Belts on both sides of a robot's wrist run under screwed covers. Each joint must keep out weld dust and hold in traces of grease.

Datum: the wrist's tilt axis; x forward, in the plane of the joint.
- Both joint faces are long ovals, with ends of radius 51 about x = 0 and x = −293.
- The cover's face is 11 wide, from its outer edge inward. The wrist's face is at least 6.5 wide.
- M4 screws at (45, 0), (−338, 0), and at y = ±45 for x = −42, −147 and −252.
- The closed joint must be 0.8 thick.
- It must come off and go back on when a belt is changed.

The same piece fits either side: 600 a year.

The faces are rigid and screwed every 100 mm or so, and the joint has a set thickness, so a flat rubber frame is enough. I use 1 mm sheet. Squeezed to 0.8 it gives 20% compression, which takes up small errors of flatness.

NBR resists the grease and does not bond to the faces, so it can be used again after a belt change.

The outside follows the joint, 395 × 102. The band is 10 wide, so its inner edge lies 1 mm back from the cover's. Squeezed to 0.8, the rubber spreads by up to 1.25 mm a side, so at most 0.25 mm stands out past the cover's inner edge, and the belt is over 25 mm away.

Eight 4.5 mm holes pass the screws. They leave 1.75 mm of rubber on the inside and 3.75 on the outside, where dust comes from.

At 600 a year the piece is laser-cut from sheet, without a cutting die.

The part in FreeCAD (millimetres):

```python
"""Wrist gasket."""

import FreeCAD as App
import Part
from FreeCAD import Vector

CLEAR = {3: 3.4, 4: 4.5, 5: 5.5, 6: 6.6, 8: 9, 10: 11, 16: 18}
GASKET = 1
COVER_CENTRES = 293
COVER_R = 51
COVER_SCREW_R = 45
COVER_SCREW_X = (-252, -147, -42)


def rectangle(u0, u1, v0, v1, radius):
    z = Vector(0, 0, 1)
    a0, a1, b0, b1 = u0 + radius, u1 - radius, v0 + radius, v1 - radius
    return Part.Face(Part.Wire([
        Part.makeLine(Vector(a0, v0, 0), Vector(a1, v0, 0)),
        Part.makeCircle(radius, Vector(a1, b0, 0), z, 270, 360),
        Part.makeLine(Vector(u1, b0, 0), Vector(u1, b1, 0)),
        Part.makeCircle(radius, Vector(a1, b1, 0), z, 0, 90),
        Part.makeLine(Vector(a1, v1, 0), Vector(a0, v1, 0)),
        Part.makeCircle(radius, Vector(a0, b1, 0), z, 90, 180),
        Part.makeLine(Vector(u0, b1, 0), Vector(u0, b0, 0)),
        Part.makeCircle(radius, Vector(a0, b0, 0), z, 180, 270),
    ]))


COVER_SPOTS = [(COVER_SCREW_R, 0), (-COVER_CENTRES - COVER_SCREW_R, 0)] + [(x, side * COVER_SCREW_R) for x in COVER_SCREW_X for side in (-1, 1)]


def gasket(outside, inside, spots, size):
    """A frame of rubber sheet."""
    up = Vector(0, 0, GASKET)
    holes = [Part.makeCylinder(CLEAR[size] / 2, GASKET, Vector(u, v, 0)) for u, v in spots]
    return outside.extrude(up).cut([inside.extrude(up)] + holes)


outside, inside = (rectangle(-COVER_CENTRES - r, r, -r, r, r - 0.5) for r in (COVER_R, COVER_R - 10))

result = gasket(outside, inside, COVER_SPOTS, 4)
Part.show(result)
```
